Each slot of a 400 V motor stator has to be shut after winding, so that no wire can reach the rotor or touch the iron at the slot's mouth.

- Stator bore 80 mm, 36 slots, stack 125 mm long. The teeth are parallel and 3.5 mm wide, so the slots widen outward.
- The mouth is 2.2 mm wide between lips that reach from 40 to 40.8 mm radius.
- A 0.25 mm insulating liner covers the slot's walls from 40.8 mm outward and stands 3 mm out of both ends of the stack.
- Distance from wire to iron along the insulation, inside the slot: at least 4 mm.
- The closure goes in endwise, over the finished winding, and takes as little wire room as possible.
- Winding up to 130 °C, in oil, varnished.
- One closure a slot: 108,000 a year.

A solid wedge would take space from the copper. I use a channel of 0.25 mm polyester film, cut as a strip on a steel-rule die and formed hot round a blade.

Its round nose is about 3.3 mm across outside. That is wider than the 2.2 mm mouth, so it lies on the edges of both lips and can't fall through. It bulges 0.4 mm into the mouth and still stays 0.4 mm short of the stator's bore.

The legs spread with the slot's flanks and lie inside the liner, out to 45.3 mm radius. To reach iron, a fault would have to creep back between leg and liner to the liner's edge at 40.8 mm: 4.5 mm along the film. The overlap also holds the legs in place until the varnish sets.

The channel is 131 mm long, so it ends flush with the liner, 3 mm beyond the stack at each end.

The part in CadQuery (millimetres):

```python
"""Slot wedge. A channel of the liner's film that shuts a slot behind its lips. Its legs lie inside the liner's, so that wire and iron are 4.5 apart along the film.

The origin is the centre of the nose's arc at one end of the channel, 42.05 from the stator's axis; X points outward, and Z runs along the slot."""

import math
import cadquery as cq

STACK_L = 125
SLOTS = 36
TOOTH_W = 3.5
LINER_T = 0.25
LINER_CUFF = 3
LINER_L = STACK_L + 2 * LINER_CUFF
WEDGE_CENTRE, WEDGE_END = 42.05, 45.3  # from the axis: the wedge's nose lies on the slot's lips, and its legs lap the liner by 3.4


def tan(degrees):
    return math.tan(math.radians(degrees))


def polar(radius, degrees):
    return radius * math.cos(math.radians(degrees)), radius * math.sin(math.radians(degrees))


def slot_radius(centre, inset):
    """Of the circle at that distance off the axis that lies so far inside both flanks of a slot."""
    return centre * math.sin(math.pi / SLOTS) - TOOTH_W / 2 - inset


def shut_slot(inset):
    """A slot from the wedge's round nose to the ends of its legs, so much smaller at the nose and flanks."""
    half, radius = 180 / SLOTS, slot_radius(WEDGE_CENTRE, inset)
    x, y = polar(radius, 90 + half)
    end = WEDGE_END - WEDGE_CENTRE
    end_y = y + (end - x) * tan(half)
    return (
        cq.Workplane("XY")
        .moveTo(end, -end_y)
        .lineTo(x, -y)
        .threePointArc((-radius, 0), (x, y))
        .lineTo(end, end_y)
        .close()
        .extrude(LINER_L)
    )


wedge = shut_slot(LINER_T).cut(shut_slot(2 * LINER_T))

result = wedge
```
